A lamp dims by closing three parallel vanes between its LEDs and a round opening of 48 mm. Design the vane.

Datum: the vane's axis, at the middle of the cage. The three axes are 19 mm apart, the middle one over the opening's centre. The cage's end panels have inner faces at ±30.3 mm and outer faces at ±31.5, with 4.5 mm holes as bearings. In front, a lever 3.04 mm thick sits on the vane from 32 to 35 mm. It must be keyed at 60 degrees from the direction across the vanes when the blade is upright, and is glued on.

Open means upright, shut means turned by 85 degrees. The LEDs come within 11 mm of an axis and the cage floor within 10.6 mm. When shut, no light may pass between vanes.

In service the lever gives 0.15 N m at most; if a vane jams, about 0.75 N m. Warm, dry air. Three vanes a year.

To block the direct light at 19 mm pitch, each blade is 20 mm wide and laps the next by about 1 mm. With the felt described below, its tips sweep a 10.1 mm radius, which clears the floor by nearly 0.5 mm and the LEDs by nearly 0.9 mm. A length of 52 mm covers the 48 mm opening. The blade is only 1.2 mm thick, but the 4 mm shaft runs through its whole length, so from straight above the three open vanes hide about 23% of the opening, where the blades alone would hide 7%.

Shut at 85 degrees, bare blades would still be 19 sin 5° - 1.2 = 0.46 mm apart where they lap. No LED would shine straight through, but reflected light would. So each blade has a strip of soft black felt, 1 mm thick and 3 mm wide, glued along one edge after painting, on the face that meets the next blade. Seen from the lever's end, the vanes shut counter-clockwise. With the blade upright and the flat at the upper right, the strip therefore belongs on the right-hand face, along the lower edge.

Play in the bearings can bring two blades 0.5 mm further apart, to 0.96 mm, which the felt still fills. With the shafts centred it touches from 83.4 degrees on, so it closes the gap even if it stops the lever a little short. When open, it lies within the shaft's width and hides no more of the opening. The felt is cut from bought strip to the blade's length of 52 mm. The vane is printed from the model below, so the model leaves the felt out and only notes its place.

Blade, shaft and collars are one piece of powder-printed nylon, built lying flat so that the layers run along the shaft. Thin nylon lets light through, so the blade gets aluminium paint and the shaft is masked.

The 4 mm shaft runs in the 4.5 mm holes. Collars of 6 mm stop 0.5 mm short of each panel and keep the blade centred. A flat, 1.3 mm from the axis at 60 degrees, keys the lever.

At 0.15 N m the full shaft sees 12 MPa. At 0.75 N m it sees 60 MPa, and more at the flat, so a jammed vane will probably break. I accept that: it is cheap to print again.

The model, in CadQuery:

```python
"""Vane. Its shaft lies along z, with the flat for the lever at the +z end."""

import cadquery as cq

LEVER_T = 3.04
PANEL_T = 1.21
CAGE = 63
INSIDE = CAGE - 2 * PANEL_T
VANE_W, VANE_L, VANE_T, VANE_SHAFT, VANE_FLAT, VANE_COLLAR, VANE_PLAY = 20, 52, 1.2, 4, 1.3, 6, 0.5  # shut, each laps the next by 1
LEVER_ANGLE = 60
LEVER_Y = -CAGE / 2 - VANE_PLAY - LEVER_T  # its front face


def rounds(d, z):
    """Cylinder between two heights along z."""
    return cq.Workplane("XY", origin=(0, 0, min(z))).circle(d / 2).extrude(abs(z[1] - z[0]))


collar = INSIDE / 2 - VANE_PLAY
part = cq.Workplane("XY").box(VANE_T, VANE_W, VANE_L)  # after painting, felt 1 x 3 x 52 is glued on its +x face, along the -y edge
shaft = rounds(VANE_SHAFT, (-CAGE / 2 - 1.5, -LEVER_Y)).faces("<Z or >Z").edges().chamfer(0.3)
part = part.union(shaft)
for side in (-1, 1):
    part = part.union(rounds(VANE_COLLAR, (side * VANE_L / 2, side * collar)))
flat = (
    cq.Workplane("XY")
    .box(VANE_SHAFT, VANE_SHAFT, LEVER_T, centered=(False, True, False))
    .translate((VANE_FLAT, 0, -LEVER_Y - LEVER_T))
    .rotate((0, 0, 0), (0, 0, 1), LEVER_ANGLE)
)

result = part.cut(flat)
```
